- Closes the nose of an electric camera aircraft round its propeller motor and lets in cooling air. 150 a year.
- Datum: the front edge of the fuselage shells, on the propeller's axis. There the shells are 132 mm wide and reach 71 mm above and 64 mm below the axis.
- A ring inside the shells stands 14 mm forward of that edge. Its outer face follows the fuselage's outer surface, 1.55 mm inside it. It has four bosses with 1.7 mm pilot holes, 7 mm forward, at 45° to the vertical.
- The propeller's spinning backplate, 52 mm across, has its rear face 112 mm forward.
- Inside: a motor 50 mm across that ends 94 mm forward, its mounting plate reaching 40 mm from the axis at 38 mm forward, and leads 49 mm to one side at 41 mm.
- Carries only air loads. Outdoors, in sun and dust; it comes off for motor service.

The shape has to run from a 52 mm disc to a 132 × 135 mm section with no step. That is a double-curved tube, and 150 a year doesn't pay for an injection mould, so I print it in PA12 by laser sintering, then seal and paint it.

It is 109.7 mm long. That leaves a 0.3 mm seam at the shells and 2 mm behind the turning backplate. The front end is 58 mm across, a little more than the backplate. The wall is 1.4 mm, enough for a short, strongly curved shell that carries only air loads.

The rear laps the ring by almost 14 mm. Four 2.6 mm holes with shallow spot faces take 2.2 mm tapping screws into its bosses.

Cooling air enters through a 36 × 14 mm slot under the chin, about 4.6 cm². The large open front needs no tooling either, and powder falls out of both ends.

CAD program (CadQuery, mm):

```python
"""Cowl, in the aircraft's coordinates: x to the left, y aft, z up. The brief's datum is at x = 0, y = -316, z = 275."""

import math
import cadquery as cq

SEAM = 0.3
SMALL_CLEAR = 2.6
HULL = [(-426, 29, 246, 304, 275, 0), (-405, 41, 234, 316, 275, 0), (-368, 54, 221, 330, 275, 0), (-316, 66, 211, 346, 276, 0.3),
        (-245, 81, 202, 364, 277, 1), (-170, 91, 197, 377, 279, 1.7), (-60, 95, 195, 386, 280, 2), (235, 95, 195, 386, 280, 2),
        (345, 81, 222, 382, 300, 1.3), (480, 60, 270, 378, 324, 0.7), (620, 46, 298, 378, 339, 0.3), (730, 40, 308, 380, 345, 0.1),
        (850, 33, 317, 378, 348, 0), (920, 23, 327, 371, 349, 0), (950, 10, 339, 359, 349, 0)]
SHELL = 1.4
COWL_Y = HULL[0][0]
SHELL_FRONT = -316
NOSE_Z = 275
COWL_SCREW_Y = -323


def along(rows, s):
    """The row at s, on curves through the given rows that never overshoot them."""
    rates = [[(v - u) / (b[0] - a[0]) for u, v in zip(a, b)] for a, b in zip(rows, rows[1:])]
    slopes = [rates[0], *([2 * p * q / (p + q) if p * q > 0 else 0 for p, q in zip(a, b)] for a, b in zip(rates, rates[1:])), rates[-1]]
    k = min(max(sum(r[0] <= s for r in rows) - 1, 0), len(rows) - 2)
    h = rows[k + 1][0] - rows[k][0]
    t = (s - rows[k][0]) / h
    return [(1 + 2 * t) * (1 - t) ** 2 * a + t * (1 - t) ** 2 * h * p + t * t * (3 - 2 * t) * b + t * t * (t - 1) * h * q
            for a, b, p, q in zip(rows[k], rows[k + 1], slopes[k], slopes[k + 1])][1:]


def stations(a, b, step=15):
    count = max(round((b - a) / step), 4)
    return [a + (b - a) * k / count for k in range(count + 1)]


def hull_row(y, inset=0):
    """Half width, belly, back, widest line, and the powers of x and z: flanks are flat, back and belly keep their draft."""
    (wide, low, high, mid, full), ahead = along(HULL, y), along(HULL, y + 1)
    return [v + way * inset * math.hypot(1, a - v) for v, a, way in zip((wide, low, high), ahead, (-1, 1, -1))] + [mid, 2 + full / 10, 2 + 1.2 * full]


def hull_point(y, angle, inset=0):
    """On the fuselage at y, so many degrees round from its back."""
    wide, low, high, mid, m, n = hull_row(y, inset)
    s, c, r = math.sin(math.radians(angle)), math.cos(math.radians(angle)), 1
    for _ in range(12):
        r *= (abs(r * s) ** m + abs(r * c) ** n) ** (-2 / (m + n))
    return cq.Vector(wide * r * s, y, mid + r * c * (high - mid if c > 0 else mid - low))


def hull_section(y, inset=0):
    points = [hull_point(y, 180 + 9 * k, inset) for k in range(40)]
    return cq.Wire.assembleEdges([cq.Edge.makeSpline(points, periodic=True, parameters=list(range(41)))])


def hull(y0, y1, inset=0):
    return cq.Solid.makeLoft([hull_section(y, inset) for y in stations(y0, y1)])


def cowl_screw(angle):
    at = hull_point(COWL_SCREW_Y, angle)
    normal = (hull_point(COWL_SCREW_Y, angle + 1) - hull_point(COWL_SCREW_Y, angle - 1)).cross(
        hull_point(COWL_SCREW_Y + 1, angle) - hull_point(COWL_SCREW_Y - 1, angle)).normalized()
    return cq.Plane(origin=at - normal * 0.2, normal=normal)


COWL_SCREWS = [cowl_screw(angle) for angle in (45, 135, 225, 315)]

cowl = cq.Workplane(obj=hull(COWL_Y, SHELL_FRONT - SEAM)).cut(
    cq.Workplane(obj=hull(COWL_Y - 1, SHELL_FRONT + 1, SHELL)))

# chin inlet for cooling air
cowl = cowl.cut(cq.Workplane("XY", origin=(0, COWL_Y + 35, NOSE_Z)).slot2D(36, 14).extrude(-70))

for plane in COWL_SCREWS:
    cowl = cowl.cut(cq.Workplane(plane).circle(SMALL_CLEAR / 2).extrude(4, both=True))
    cowl = cowl.cut(cq.Workplane(plane).circle(2.4).extrude(2))

result = cowl
```
